A thin steel rotor cup needs a solid seat for its shaft. The bush sits inside the cup's closed end, above the front bearing. Heights are from that bearing's front face, toward the cup's end.

Neighbours:
- Cup end: 2 mm low-carbon steel, domed inside to a 148 mm radius, with its highest point at 20.5. Six vents pierce it, from 14.5 to 27.5 mm off the axis, and can let water in.
- Shaft: 8.027 to 8.033 mm in diameter, ending at 18.
- Spring: 11.4 mm outside, pressing on the bush with 35 N at height 9.
- A fixed resin lip round the bearing's well: bore 28 mm, top 30 mm across at height 14. Water must be kept out of this well.

The shaft must run true to the cup's outside and never slip at 4,400 rpm. Air is damp. No shaft end may show outside the cup. We need 50,000 a year.

Since the cup is thin and its centre must stay closed, I weld the bush on from within. C10C welds well and can be cold headed, which wastes little metal on a stepped round part. It rusts in damp air, so the bush is painted with the cup once they are welded; the bore stays bare.

A ring projection, 16 mm across and 0.8 mm high with a 0.6 mm land, meets the dome and concentrates the welding current. Welding can tilt the bush, so the bore is finished afterwards, true to the cup's outside.

The bore is 8 H7 and 9 mm deep, with a floor that stops the shaft. At the loosest fit, 0.012 mm tight, the pressure is about 115 MPa. Over 8 mm of length and with a friction of 0.1 that holds some 2.3 kN, against 35 N from the spring.

The 16 mm shank gives the spring a flat end at height 9. Above it a head 31 mm across and 3 mm thick covers the resin lip with a gap of 1.5 mm, and slings water outward. A 5 mm hole pierces the floor.

The model, in OpenSCAD:

```openscad
// Shaft bush. The shaft is pressed home on its floor. The head roofs the front bearing's well, and slings water off.
// z runs toward the cup's end, and the front bearing's front face lies at z = 46.

$fn = 96;

CUP_T = 2;
CUP_TOP = 68.5;
CUP_DOME = 150;
BUSH_R = 8;
BUSH_Z = 55;
BUSH_HEAD_R = 15.5;
BUSH_HEAD_Z = 61.5;
BUSH_HEAD_T = 3;
BUSH_VENT = 5;
// ring projection on the bush
WELD_R = 8;
WELD_LAND = 0.6;
WELD_H = 0.8;
SHAFT_D = 8;
SHAFT_Z = [4, 64];
LEAD_IN = 0.5;

// The bush's outside, from its shank over the head to the ring that is welded into the cup's end.
function bush_outline() =
    let (
        tip = CUP_TOP - CUP_DOME + sqrt(pow(CUP_DOME - CUP_T, 2) - pow(WELD_R, 2)),
        top = tip - WELD_H,
        land = WELD_LAND / 2
    )
    [
        [BUSH_R, BUSH_Z],
        [BUSH_R, BUSH_HEAD_Z - 1],
        [BUSH_R + 1, BUSH_HEAD_Z],
        [BUSH_HEAD_R, BUSH_HEAD_Z],
        [BUSH_HEAD_R, BUSH_HEAD_Z + BUSH_HEAD_T],
        [WELD_R + land + WELD_H, top],
        [WELD_R + land, tip],
        [WELD_R - land, tip],
        [WELD_R - land - WELD_H, top],
        [0, top]
    ];

bore = SHAFT_D / 2;

module bush() {
    difference() {
        rotate_extrude()
            polygon(concat(
                [
                    [0, SHAFT_Z[1]],
                    [bore, SHAFT_Z[1]],
                    [bore, BUSH_Z + LEAD_IN],
                    [bore + LEAD_IN, BUSH_Z]
                ],
                bush_outline()
            ));
        cylinder(d = BUSH_VENT, h = CUP_TOP);
    }
}

bush();
```
